Staff switch an indoor robot on and off at its rear wall, and this part is the body of that switch. It fits a 23 mm round hole in a 2.3 mm plastic panel, from outside and without tools, with about 40 mm free behind. A round rocker, 19.2 mm across, tips 10 degrees each way about the centre of the panel's outer face and must be held by the body. The switch carries the battery's whole current, up to 10.9 A at 25.6 V, over push-on leads. One goes into each of 1,500 robots a year.

A standard round rocker switch, rated 16 A at 250 V, has room for the 10.9 A and costs less than anything made for this job, so I buy it; its supplier must confirm the rating for direct current. Its body is moulded PA6, tough enough for snap wings that must flex.

The barrel is 22.7 mm across, an easy fit in the 23 mm hole, and a 26 mm bezel covers the hole's edge. Two wings spring out to 24.2 mm just behind the panel. They start 2.5 mm behind the bezel, so the 2.3 mm wall is held with 0.2 mm of play, and they taper towards the rear to lead the body in. They stand up to 0.8 mm proud of the hole's edge on each side; solid with the barrel, they could not give and the body would not push in by hand. So each wing is a tongue 1.5 mm thick, cut free along its sides and at its front end, with room to spring in by 1 mm. It bends over a length of 10.5 mm, so 0.8 mm of spring strains its root by 1.5 x 1.5 x 0.8 / 10.5² = 1.6%, which PA6 stands.

A round hollow leaves 0.2 mm about the rocker. Its mouth is 19.1 mm across, so alone it would keep the rocker in by only 0.05 mm a side and give it no axis to tip about. So two 2 mm pivot pins, in line through the centre of the panel's outer face, reach 1 mm into the rocker. The rocker comes with the switch I buy, and must have a hole to take each pin, 2.2 mm across and 1.4 mm deep, with a groove as wide and 0.7 mm deep leading up to it from the underside. The rocker then presses in by springing the pins out 0.3 mm a side, and the holes' lower edges hold it. Two 6.3 x 0.8 mm blades at the back take push-on terminals. Body and blades reach 25 mm behind the panel's face, which leaves room for the leads to bend.

CAD program (CadQuery, mm):

```python
"""Main switch."""

import cadquery as cq

SEAM = 0.2
SWITCH_HOLE = 23
SWITCH_PANEL = 2.3
ROCKER_D = 19.2
WING_T, WING_L, WING_GAP = 1.5, 10.5, 0.5
PIVOT_D, PIVOT_REACH = 2, 1
SIDES = (1, -1)

body = cq.Workplane("XY").circle(13).extrude(2.2)
body = body.union(cq.Workplane("XY").circle(SWITCH_HOLE / 2 - 0.15).extrude(-17))

# room about each snap wing, open to the rocker's hollow
rooms = (
    cq.Workplane("XY", origin=(0, 0, WING_GAP - SWITCH_PANEL - SEAM))
    .pushPoints([(s * 10.5, 0) for s in SIDES])
    .rect(4, 4 + 2 * WING_GAP)
    .extrude(-WING_GAP - WING_L)
)
body = body.cut(rooms)

# snap wings, each joined to the barrel only at its rear end
wing = (
    cq.Workplane("XZ")
    .polyline([
        (SWITCH_HOLE / 2 + 0.6, -SWITCH_PANEL - SEAM),
        (SWITCH_HOLE / 2 - 0.5, -16),
        (SWITCH_HOLE / 2 - 0.5 - WING_T, -16),
        (SWITCH_HOLE / 2 + 0.6 - WING_T, -SWITCH_PANEL - SEAM),
    ])
    .close()
    .extrude(2, both=True)
)
body = body.union(wing).union(wing.mirror("YZ"))

body = body.cut(cq.Workplane("XY").sphere(ROCKER_D / 2 + SEAM))

# pivot pins for the rocker
for s in SIDES:
    pin = (
        cq.Workplane("YZ", origin=(s * (ROCKER_D / 2 - PIVOT_REACH), 0, 0))
        .circle(PIVOT_D / 2)
        .extrude(s * 2)
    )
    body = body.union(pin)

terminals = (
    cq.Workplane("XY", origin=(0, 0, -17))
    .pushPoints([(0, s * 3.5) for s in SIDES])
    .rect(6.3, 0.8)
    .extrude(-8)
)
body = body.union(terminals)

result = body
```
